Two wrist shafts in each robot take their drive from motor pinions of 24 teeth, module 1, lying 25 mm to the side, so 2,000 of these wheels are needed a year for peaks of 3.6 N m and speeds to 5,500 rpm in oil. Along the 12 mm shaft, from the plane where the pinion's teeth begin, those teeth run to 11.5 mm, the shaft starts at 2 mm with an M4 thread in its end, a 4 mm key stands 1.5 mm proud from 4 to 16 mm, and a bearing begins at 21 mm with an inner ring 21.4 mm across. A fixed plate with a 24 mm hole covers that bearing from 13 to 21 mm, and the wheel must pass the clamping force of a 16 mm end washer on to the inner ring.

At 25 mm centres the pinion's partner has 26 teeth. Its tips measure 28 mm and would not enter the plate's 24 mm hole, so the rim stays in front and a 19 mm boss, 10 mm long, reaches through to the bearing with 2.5 mm of air round it. The boss touches only the inner ring.

The rim is 9.5 mm wide and lies wholly within the pinion's teeth, so a small axial error costs no contact. Its load is 3.6/0.013 = 277 N, about 85 MPa at the root. The wheel starts 0.5 mm ahead of the shaft's end, and the end screw therefore clamps the wheel and not the shaft.

The bore is plain from end to end. It can be broached for the key in one pass, and ground after the 16MnCr5 has been hobbed and case-hardened.

The part in FreeCAD (millimetres):

```python
"""Wrist wheel."""

import math
import FreeCAD as App
import Part
from FreeCAD import Vector

BACKLASH = 0.06  # of the module, on each gear


def polar(radius, angle):
    return radius * math.cos(math.radians(angle)), radius * math.sin(math.radians(angle))


def tip_d(module, teeth):
    return module * (teeth + 2)


def tooth_gaps(m, z, z0, z1):
    """The ring of metal that a 20 degree hob takes from a blank; a tooth stands on +x."""
    base, root, tip = m * z / 2 * math.cos(math.radians(20)), m * (z / 2 - 1.25), m * (z / 2 + 1.1)

    def involute(r):
        return math.degrees(math.sqrt((r / base) ** 2 - 1) - math.acos(base / r)) if r > base else 0

    def half(r):
        return math.degrees((math.pi / 2 - BACKLASH) / z) + involute(m * z / 2) - involute(r)

    def spot(r, side, tooth):
        return Vector(*polar(r, 360 * tooth / z + side * half(r)), z0)

    middle = (base + tip) / 2
    edges = []
    for k in range(z):
        edges += [
            Part.LineSegment(spot(root, -1, k), spot(base, -1, k)).toShape(),
            Part.Arc(spot(base, -1, k), spot(middle, -1, k), spot(tip, -1, k)).toShape(),
            Part.LineSegment(spot(tip, -1, k), spot(tip, 1, k)).toShape(),
            Part.Arc(spot(tip, 1, k), spot(middle, 1, k), spot(base, 1, k)).toShape(),
            Part.LineSegment(spot(base, 1, k), spot(root, 1, k)).toShape(),
            Part.LineSegment(spot(root, 1, k), spot(root, -1, (k + 1) % z)).toShape(),
        ]
    toothed = Part.Face(Part.Wire(edges)).extrude(Vector(0, 0, z1 - z0))
    return Part.makeCylinder(tip + m, z1 - z0, Vector(0, 0, z0)).cut(toothed)


def keyway(shaft, width, height, sunk, z0, z1):
    keyway_top = shaft / 2 - sunk + height + 0.3
    return Part.makeBox(keyway_top, width, z1 - z0, Vector(0, -width / 2, z0))


MODULE, TEETH, Z0, Z1 = WRIST_WHEEL = (1, 26, 1.5, 11)
WRIST_ROOT = 686
SHAFT_X = WRIST_ROOT - 1
SHAFT_BEARING_X = 706
WRIST_KEY = (12, 4, 4, 2.5)  # DIN 6885 A: shaft, width, height, sunk


def make_wrist_wheel():
    top = SHAFT_BEARING_X - SHAFT_X
    tip, hub, bore = tip_d(MODULE, TEETH) / 2, 19 / 2, WRIST_KEY[0] / 2
    edge = 0.3  # lead-in chamfer
    profile = [
        (bore + edge, Z0), (tip - edge, Z0), (tip, Z0 + edge),
        (tip, Z1 - edge), (tip - edge, Z1), (hub, Z1),
        (hub, top - edge), (hub - edge, top), (bore + edge, top),
        (bore, top - edge), (bore, Z0 + edge),
    ]
    points = [Vector(r, 0, z) for r, z in profile]
    face = Part.Face(Part.makePolygon(points + points[:1]))
    # the seam of the turned faces lies in a tooth gap and in the keyway
    face.rotate(Vector(0, 0, 0), Vector(0, 0, 1), 180 / TEETH)
    blank = face.revolve(Vector(0, 0, 0), Vector(0, 0, 1), 360)
    return blank.cut(tooth_gaps(*WRIST_WHEEL)).cut(keyway(*WRIST_KEY, 0, top))


result = make_wrist_wheel()
Part.show(result)
```
